When a pipetting head lowers its pump, up to 147 mm of it leaves the head through an opening, and no ledge may catch a finger on the way back. From the pump's axis and the cylinder's top, the cylinder spans x -17 to 15, y ±16 and ends at z -60; a frame behind it, x -23 to -17, ends at z -54 with M3 threads at x -20, y ±10; the slide's back is at x -29; and a circuit board with its plugs reaches y 41. An 8 mm lead screw stands at x -30, y 33.5, guide blocks begin at z 94.5, and the opening spans x -32.5 to 17.5 and y -19.5 to 44.5, less its corner left of x -24.2 and behind y 29.4. The cover comes off downward, carries no load but a touch, moves 190 mm, and 200 a year are needed.

One smooth section over the whole exposed length leaves nothing to catch on. It has to wrap the cylinder, the slide and the board, yet step round the lead screw. That is a closed, stepped tube, which sheet could only form with seams, and 200 a year do not pay for a mould. So I print it in PA12 powder, upright.

Walls are 1.2 mm. Inside, it clears slide and cylinder by 0.3 mm, so they guide it as it slides on from below. Outside, it passes the opening's front, rear and left with 2 mm and its right side with 1 mm.

It reaches from z -60 to 109, so its top stays inside the head at the lowest position. The wall behind the slide stops at 93.5, 1 mm under the guide blocks.

A 2.4 mm floor closes the board's bay, and a solid foot, 6 mm thick, takes two M3 screws up into the frame.

CAD program (CadQuery, mm):

```python
"""Pump shroud. Slides on from below, guided by the Z slide and the cylinder."""

import cadquery as cq

CLEAR = {2.5: 2.9, 3: 3.4, 4: 4.5, 5: 5.5, 6: 6.6}
PUMP_HALF = 16
PUMP_FRONT = 15
SPINE_X = (-23, -17)
SPINE_Z = (-54, 128)
SLIDE_X = (-29, -23)
CYLINDER_H = 60
SHROUD_T = 1.2
SHROUD_PLAY = 0.3
SHROUD_Z = (-CYLINDER_H, 109)
SHROUD_SCREWS = [(sum(SPINE_X) / 2, y) for y in (-10, 10)]
SHROUD_X, SHROUD_Y = (SLIDE_X[0] - SHROUD_PLAY, PUMP_FRONT + SHROUD_PLAY), (-PUMP_HALF - SHROUD_PLAY, 41.3)  # inside
SHROUD_STEP, SHROUD_BACK = (-21, 26.2), 93.5  # it steps round the Z screw, and its back ends under the Z blocks


def both(half):
    return (-half, half)


def slab(x, y, z):
    """A block between limits."""
    return cq.Workplane("XY").box(x[1] - x[0], y[1] - y[0], z[1] - z[0], centered=False).translate((x[0], y[0], z[0]))


def shroud_outline(out, right=SHROUD_X[1]):
    """The section of the pump's shroud, so far outside its inner faces; in the pump's frame."""
    left, (front, rear), (x, y) = SHROUD_X[0], SHROUD_Y, SHROUD_STEP
    return [(left - out, front - out), (right + out, front - out), (right + out, rear + out), (x - out, rear + out), (x - out, y + out), (left - out, y + out)]


(low, top), outside, edge = SHROUD_Z, shroud_outline(SHROUD_T), PUMP_HALF + SHROUD_PLAY

shroud = (
    cq.Workplane("XY", origin=(0, 0, low))
    .polyline(outside).close()
    .extrude(top - low)
    .edges("|Z").fillet(SHROUD_T + SHROUD_PLAY)
    .faces("<Z").edges().chamfer(0.5)
)
inside = (
    cq.Workplane("XY", origin=(0, 0, low + 2 * SHROUD_T))
    .polyline(shroud_outline(0)).close()
    .extrude(top - low - 2 * SHROUD_T)
)
screw_holes = (
    cq.Workplane("XY", origin=(0, 0, low))
    .pushPoints(SHROUD_SCREWS)
    .circle(CLEAR[3] / 2)
    .extrude(SPINE_Z[0] - low)
)

result = (
    shroud.cut(inside)
    .union(slab((SHROUD_X[0], SPINE_X[1]), both(edge), (low + SHROUD_T, SPINE_Z[0])))
    .union(slab((SHROUD_X[0], SLIDE_X[1] - 1.5), (edge, edge + SHROUD_T), (low + SHROUD_T, SHROUD_BACK)))
    .cut(slab((SPINE_X[1] - SHROUD_PLAY, SHROUD_X[1]), both(edge), (low, SPINE_Z[0])).edges("|Z").fillet(2))
    .cut(slab((SHROUD_X[0] - SHROUD_T, SHROUD_STEP[0] - SHROUD_T), both(SHROUD_Y[1] + SHROUD_T), (SHROUD_BACK, top)))
    .cut(screw_holes)
)
```
